This is the inner segment of a prosthetic ring finger, 40 a year, between two pins of Ø2.96 that lie 36 mm apart, each joint bending 90° toward the palm. The outer pin is held in one cheek of this segment by a knurl of Ø3.015. Palm and fingertip each meet it with a back face level with the pin and square to the finger, and with a palm-side face slanted by 45°. The palm's fork is 15 mm wide with a 9 mm gap and round cheeks of 4.5 mm radius, and has room for a radius of 7.9 mm over 5.8 mm of width on the palm side; in it sit a return spring, Ø6.1 with 7.5 mm legs, and its Ø4.5 by 3.8 mm arbor. The fingertip brings a tongue 8.4 mm wide with a 4 mm hub radius, and a return spring, Ø4.2 with 6.5 mm legs, one of which presses on this segment; a 0.8 mm cord leaves the palm 5.3 mm from the knuckle pin and must cross the outer pin at 2.7 mm, and when held at 25 N it must carry 3.5 N on the straight finger, 49 mm from the knuckle, against 5 N mm of spring, while a 25 N knock can push the finger back at 59 mm.

Carrying 3.5 N at 49 mm, plus the spring, takes 177 N mm. At 25 N the cord needs an arm of 7.1 mm, but it leaves the palm at 5.3 mm. A cam of 7.6 mm radius on the knuckle's tongue therefore lifts it to 7.4 mm, in a groove 1.2 mm wide.

The tongue is 8.4 mm wide and split by a 4.2 mm slot for the spring. The knock is stopped by the back faces, about 5.7 mm from the pin, so the pin pulls with 25 × 59 / 5.7 = 260 N. The two leaves offer 25 mm² beside the pin, which gives about 10 MPa.

PLA is printed on the segment's flat back, so this pull runs along the layers. The far end is a fork with a 9 mm gap. Slanted faces on the palm side stop both joints at 90°. The cord runs in a straight 1.6 mm channel, with lips of 2 mm radius at its ends.

The part in build123d (millimetres):

```python
"""Ring base."""

import math
from bisect import bisect
from collections import namedtuple
from itertools import accumulate
from build123d import *

PLAY = 0.3  # between printed faces that move
LEAD_IN = 0.4
Coil = namedtuple("Coil", "wire radius turns leg")
Rule = namedtuple("Rule", "bend hub arm coil")  # range, radius of the hub, the tendon's arm at the open joint where no cam lifts it, and the spring that opens it
STRONG, LIGHT = Coil(0.5, 2.8, 6, 7.5), Coil(0.4, 1.9, 7, 6.5)  # 5.1 to 13.6 N mm on an arbor, 2.6 to 7 on the bare pin
KNUCKLE, OUTER = Rule(90, 4.5, 5.3, STRONG), Rule(90, 4, 2.7, LIGHT)
CAM_ARM, CAM_R, CAM_W, CAM_HEEL = 7.4, 7.6, 5.2, 2.2  # a grooved cam on a finger's tongue keeps the tendon this far out while the knuckle is open
TONGUE_W = 8.4
SPRING_SLOT = 4.2
PIN_SEAT = 3
PIN_BORE = 3.1
LEG_POCKET = 2
TENDON_D, TENDON_WAY = 0.8, 1.6  # hollow braid of polyethylene
LIP_R, LIP_W = 2, 1.2  # it slides over round lips under the springs' 2 N, and stands still under the grip
BACK, BACK_FLAT, ROOT_PULP = 7, 6.6, 8  # from the pin to the back, to the flat along the back, and to the palm side of the root
NOTCH = ROOT_PULP + PLAY
FULLNESS = 2.5
FINGERS = {  # knuckle x and z, fan angle, inner and outer length, width at root, belly, middle joint and tip
    "Index": (-23.5, 100.5, -8.5, 34, 30, 14, 15.5, 14.5, 11),
    "Middle": (-3, 108, -0.5, 36, 37, 15.5, 16, 15.5, 12),
    "Ring": (17, 100, 5, 36, 34, 15, 16.5, 15, 12),
    "Little": (35, 91, 9, 29, 26.5, 14, 15, 14, 11.5),
}
THUMB_JOINT, THUMB_KINK = (9, 4, 18.5), 21
THUMB_PITCH, THUMB_ROLL = 28, 110
GROOVES, GROOVE_W = (-13.5, 7, 26.5), 4


def section(z, x0, x1, y0, y1, n_back, n_palm, groove, spots):
    """A closed outline at height z. Fullness 2 is an ellipse, 5 nearly square; groove dents the back between the knuckles."""
    fine = []
    for k in range(401):
        c, s = math.cos(math.pi * (0.5 + k / 200)), math.sin(math.pi * (0.5 + k / 200))
        n = n_palm if s > 0 else n_back
        r = (abs(c) ** n + abs(s) ** n) ** (-1 / n)
        x = (x0 + x1) / 2 + (x1 - x0) / 2 * r * c
        dent = groove * (s < 0) * sum(math.exp(-((x - g) / GROOVE_W) ** 2) for g in GROOVES)
        fine.append((x, (y0 + y1) / 2 + ((y1 - y0) / 2 - dent) * r * s, z))
    run = [0, *accumulate(math.dist(a, b) for a, b in zip(fine, fine[1:]))]
    marks = [(bisect(run, s := run[-1] * k / spots) - 1, s) for k in range(spots)]
    points = [Vector([a + (b - a) * (s - run[i]) / (run[i + 1] - run[i]) for a, b in zip(fine[i], fine[i + 1])]) for i, s in marks]
    return Wire([Edge.make_spline(points, periodic=True, parameters=list(range(spots + 1)))])


def filled(rows):
    """Rows with one fullness get it on both sides, and no grooves."""
    return [r if len(r) == 8 else (*r, r[5], 0) for r in rows]


def even(rows, count):
    """Rows at even steps, on curves that pass through the given ones and never overshoot them."""
    steps = [math.hypot(b[0] - a[0], max(abs(v - u) for u, v in zip(a[1:5], b[1:5]))) for a, b in zip(rows, rows[1:])]
    rates = [[(v - u) / h for u, v in zip(a, b)] for a, b, h in zip(rows, rows[1:], steps)]
    slopes = [rates[0], *([2 * p * q / (p + q) if p * q > 0 else 0 for p, q in zip(a, b)] for a, b in zip(rates, rates[1:])), rates[-1]]
    out = []
    for i in range(count):
        s, k = i * sum(steps) / (count - 1), 0
        while k < len(steps) - 1 and s > steps[k]:
            s, k = s - steps[k], k + 1
        t, h = s / steps[k], steps[k]
        out.append([(1 + 2 * t) * (1 - t) ** 2 * a + t * (1 - t) ** 2 * h * p + t * t * (3 - 2 * t) * b + t * t * (t - 1) * h * q
                    for a, b, p, q in zip(rows[k], rows[k + 1], slopes[k], slopes[k + 1])])
    return out


def body(rows, count=20, spots=20):
    """A smooth solid along Z through the rows."""
    return Solid.make_loft([section(*r, spots) for r in even(filled(rows), count)])


def block(x0, x1, y0, y1, z0, z1):
    return Solid.make_box(x1 - x0, y1 - y0, z1 - z0, Plane((x0, y0, z0)))


def rod(a, b, d):
    a, b = Vector(a), Vector(b)
    return Solid.make_cylinder(d / 2, (b - a).length, Plane(a, z_dir=b - a))


def across_x(points, x0, x1):
    """A prism along X on an outline of (y, z)."""
    return Solid.extrude(Face(Wire.make_polygon([(x0, y, z) for y, z in points])), (x1 - x0, 0, 0))


def spot(place, x=0, y=0, z=0):
    return (place * Pos(x, y, z)).position


def keep_out(*tools, at=Location()):
    """Cuts the tools from the piece that is being built."""
    add([at * tool for tool in tools], mode=Mode.SUBTRACT)


def mouth(at, toward, d):
    """A lead-in at the mouth of a hole."""
    toward = Vector(toward)
    return Solid.make_cone(d / 2 + 2 * LEAD_IN, d / 2 - LEAD_IN, 3 * LEAD_IN, Plane(Vector(at) - toward * LEAD_IN, z_dir=toward))


TIP_JOINTS = {name: Pos(0, 0, f[3]) for name, f in FINGERS.items()}
TIP_JOINTS["Thumb"] = Pos(THUMB_JOINT) * Rot(0, THUMB_KINK, 0) * Rot(-THUMB_PITCH, 0, 0) * Rot(0, 0, -THUMB_ROLL)


def hub(radius, x0, x1):
    return rod((x0, 0, 0), (x1, 0, 0), 2 * radius)


def leg_pocket(rule, side):
    """Room for the spring's leg, which presses on its back wall."""
    back = -rule.coil.radius - rule.coil.wire / 2
    return block(-SPRING_SLOT / 2, SPRING_SLOT / 2, back, back + LEG_POCKET, *sorted((0, side * (rule.coil.leg + 1))))


def pin_way(d, width, half):
    """A hole for the pin through a width, with a lead-in at both ends."""
    return [hub(d / 2, -half, half), *(mouth((side * width / 2, 0, 0), (-side, 0, 0), d) for side in (-1, 1))]


def on_notch(rule, side, y):
    """Y and Z of a point on one of the two faces that meet when the joint is shut."""
    return y, side * y * math.tan(math.radians(rule.bend / 2))


def lip_centre(rule, side):
    return on_notch(rule, side, rule.arm + TENDON_D / 2 + LIP_R)


def way_end(rule, side, x=0):
    """The middle of the tendon's channel, where its palm side runs into the lip."""
    y, z = lip_centre(rule, side)
    return Vector(x, y - LIP_R - TENDON_WAY / 2, z)


def lip(rule, side, x=0):
    """Rounds the edge over which the tendon leaves its channel."""
    (y, z), low = lip_centre(rule, side), way_end(rule, side).Y
    return across_x([(y, z), (low, z), (low, 0)], x - LIP_W / 2, x + LIP_W / 2).cut(Pos(x, y, z) * hub(LIP_R, -LIP_W, LIP_W))


def cut_fork(place, rule, width, half, tongue=TONGUE_W, cheeks=None, pulp=NOTCH):
    """Ends a link in two cheeks. The back face stops the open digit, the slanted face the shut one."""
    cheeks, (y, z) = cheeks or half, on_notch(rule, -1, pulp)
    notch = across_x([(-16, 0), (0, 0), (y, z), (20, z), (20, 20), (-16, 20)], -half, half)
    gap = hub(rule.hub + PLAY, -tongue / 2 - PLAY, tongue / 2 + PLAY)
    keep_out(notch.cut(hub(rule.hub, -cheeks, cheeks)), gap, leg_pocket(rule, -1), *pin_way(PIN_SEAT, width, width / 2 + 1), at=place)


def cut_tongue(rule, tongue=TONGUE_W, heel=-30):
    """Starts a link with two leaves, between which the spring lies."""
    notch = across_x([(-20, 0), (0, 0), on_notch(rule, 1, 20), (20, -20), (-20, -20)], -30, 30)
    keep_out(notch, hub(rule.hub + PLAY, heel, 30))
    for x0, x1 in ((-tongue / 2, -SPRING_SLOT / 2), (SPRING_SLOT / 2, tongue / 2)):
        add(hub(rule.hub + 2 * PLAY, x0, x1).cut(notch).fuse(hub(rule.hub, x0, x1)))
    for side in (-1, 1):  # lead-in to the fork
        cone = Solid.make_cone(rule.hub + LEAD_IN, rule.hub - 2 * LEAD_IN, 3 * LEAD_IN, Plane((side * (tongue / 2 - 2 * LEAD_IN), 0, 0), z_dir=(side, 0, 0)))
        keep_out(hub(rule.hub + PLAY / 2, side * (tongue / 2 - 1.5 * LEAD_IN), side * (tongue + LEAD_IN) / 2).cut(cone) & notch)
    keep_out(leg_pocket(rule, 1), *pin_way(PIN_BORE, tongue, tongue / 2 + 1))


def knuckle_cam():
    """Bridges the tongue's leaves over the spring. The tendon lifts out of its groove once the knuckle is bent by 40 degrees."""
    groove = hub(CAM_R, -LIP_W / 2, LIP_W / 2).cut(hub(CAM_ARM - TENDON_D / 2, -LIP_W, LIP_W))
    return hub(CAM_R, -CAM_W / 2, CAM_W / 2).cut(groove) & block(-CAM_W, CAM_W, STRONG.radius + STRONG.wire / 2 + PLAY, 2 * CAM_R, -CAM_HEEL, 2 * CAM_R)


def flat_back():
    keep_out(block(-30, 30, -20, -BACK_FLAT, -20, 60))


def tendon_way(a, b, past=4):
    """A straight channel from a to b, which runs on past its ends."""
    keep_out(rod(a - (b - a).normalized() * past, b + (b - a).normalized() * past, TENDON_WAY))


name = "Ring"

length, _, root, belly, joint = FINGERS[name][3:8]
rows = [(z, -w / 2, w / 2, -BACK, pulp, FULLNESS) for z, w, pulp in (
    (-1, root, ROOT_PULP), (3, root, ROOT_PULP), (length / 2, belly, ROOT_PULP - 0.3), (length, joint, BACK), (length + OUTER.hub + 1, joint - 0.2, BACK))]
with BuildPart() as part:
    add(body(rows, 12))
    flat_back()
    cut_tongue(KNUCKLE)
    cut_fork(TIP_JOINTS[name], OUTER, joint, 12)
    tendon_way(way_end(KNUCKLE, 1), spot(TIP_JOINTS[name], *way_end(OUTER, -1)))
    keep_out(lip(KNUCKLE, 1), TIP_JOINTS[name] * lip(OUTER, -1))
    add(knuckle_cam())

result = part.part
```
